- Keeps the coil ends of a 48 V wheel motor off the stator's steel, and keeps the turns in place while they are wound.
- One lies on each end of the stack: 6,000 a year.
- Datum: motor axis, z = 0 on the stack's end face.
- Stack: 36 teeth, 5.5 mm wide with parallel flanks. The slots between them end in a 1.6 mm radius at 48.3 mm from the axis.
- Slot liners stand 1.5 mm out of the stack.
- Coils fill radius 49.9 to 69.2 mm and rise to z = 5.
- A flat sensor board is glued on top of one of the two and must clear the coils. Its sensors' legs pass at radius 71.6 mm.
- The drum inside the stack reaches radius 46.5 mm.
- The winding may reach 140 °C, where the driver cuts the current.

The wire pulls hard on a thin part that then stays hot, so it is moulded in glass-filled nylon, PA6-GF30. One shape serves both ends of the stack.

It is a star of 36 fingers, each as wide as its tooth, so it leaves the slots open for the wire. The floor is 1.5 mm thick and ends level with the slot liners, so no steel shows at the corner where the wire turns.

A closed fence inside and a post on each finger's tip hold the coil between them. Both are 1.2 mm thick at the root and 6 mm high. That is 1 mm above the coils, and gives the sensor board a level seat.

The star runs from radius 46.7 mm, just clear of the drum, to 71 mm, inside the sensor legs. All walls have at least 1° of draft away from the flat face, so a plain two-part mould without slides makes it.

CAD program (FreeCAD, mm):

```python
"""End insulator. A star that covers the teeth, with a fence inside the coils and a post at each tooth's tip."""

import math
import FreeCAD as App
import Part
from FreeCAD import Vector

RING_ID = 152
MAGNET_T = 3
AIR_GAP = 0.5
TEETH = 36
STATOR_D = RING_ID - 2 * (MAGNET_T + AIR_GAP)
TOOTH_W = 5.5
SLOT_R = 1.6
INSULATOR_IN_R, INSULATOR_OUT_R, INSULATOR_DRAFT = 46.7, 71, 1
INSULATOR_T, INSULATOR_H, FENCE_T, FENCE_R = 1.5, 6, 1.2, 0.5
PITCH_ANGLE = 360 / TEETH
SLOT_LEAN = math.radians(PITCH_ANGLE / 2)


def tan(degrees):
    return math.tan(math.radians(degrees))


def section(points):
    """A closed outline in XY; a third number rounds that corner (the last corner stays sharp)."""
    corners = [Vector(p[0], p[1], 0) for p in points]
    edges = []
    end = corners[-1]
    for i, p in enumerate(points):
        corner = corners[i]
        if len(p) == 2:
            edges.append(Part.LineSegment(end, corner).toShape())
            end = corner
            continue
        radius = p[2]
        back = (corners[i - 1] - corner).normalize()
        ahead = (corners[(i + 1) % len(corners)] - corner).normalize()
        half_angle = back.getAngle(ahead) / 2
        setback = radius / math.tan(half_angle)
        middle = (back + ahead).normalize() * (radius / math.sin(half_angle) - radius)
        start = corner + back * setback
        edges.append(Part.LineSegment(end, start).toShape())
        end = corner + ahead * setback
        edges.append(Part.Arc(start, corner + middle, end).toShape())
    return Part.Wire(edges)


def slot_flank(x, inset=0):
    """Half the width of a slot at x along its middle."""
    return x * math.tan(SLOT_LEAN) - (TOOTH_W / 2 + inset) / math.cos(SLOT_LEAN)


def slot_root(inset=0):
    """The corner in which the flanks would meet, and the radius that rounds it."""
    return (TOOTH_W / 2 + inset) / math.sin(SLOT_LEAN), 0, SLOT_R - inset


def slot_outline(half, inset=0):
    return [*half[::-1], slot_root(inset), *[(x, -y) for x, y in half]]


inside, outside, lean = INSULATOR_IN_R, INSULATOR_OUT_R, INSULATOR_H * tan(INSULATOR_DRAFT)

profile = section([(inside, 0), (outside, 0), (outside - lean, INSULATOR_H), (outside - FENCE_T + lean, INSULATOR_H), (outside - FENCE_T, INSULATOR_T, FENCE_R),
                   (inside + FENCE_T, INSULATOR_T, FENCE_R), (inside + FENCE_T - lean, INSULATOR_H), (inside + lean, INSULATOR_H)])
profile.rotate(Vector(0, 0, 0), Vector(1, 0, 0), 90)
ring = Part.Face(profile).revolve(Vector(0, 0, 0), Vector(0, 0, 1), 360)

# The slots widen upwards by the draft
slot_bottom = section(slot_outline([(STATOR_D, slot_flank(STATOR_D))]))
slot_top = section(slot_outline([(STATOR_D, slot_flank(STATOR_D, -lean))], -lean))
slot_top.translate(Vector(0, 0, INSULATOR_H))
slot = Part.makeLoft([slot_bottom, slot_top], True, True)
slots = [slot.rotated(Vector(0, 0, 0), Vector(0, 0, 1), i * PITCH_ANGLE) for i in range(TEETH)]

# The ring's seam lies in a slot; half a pitch then brings a tooth onto +X
insulator = ring.cut(slots)
result = insulator.rotated(Vector(0, 0, 0), Vector(0, 0, 1), PITCH_ANGLE / 2)
Part.show(result)
```
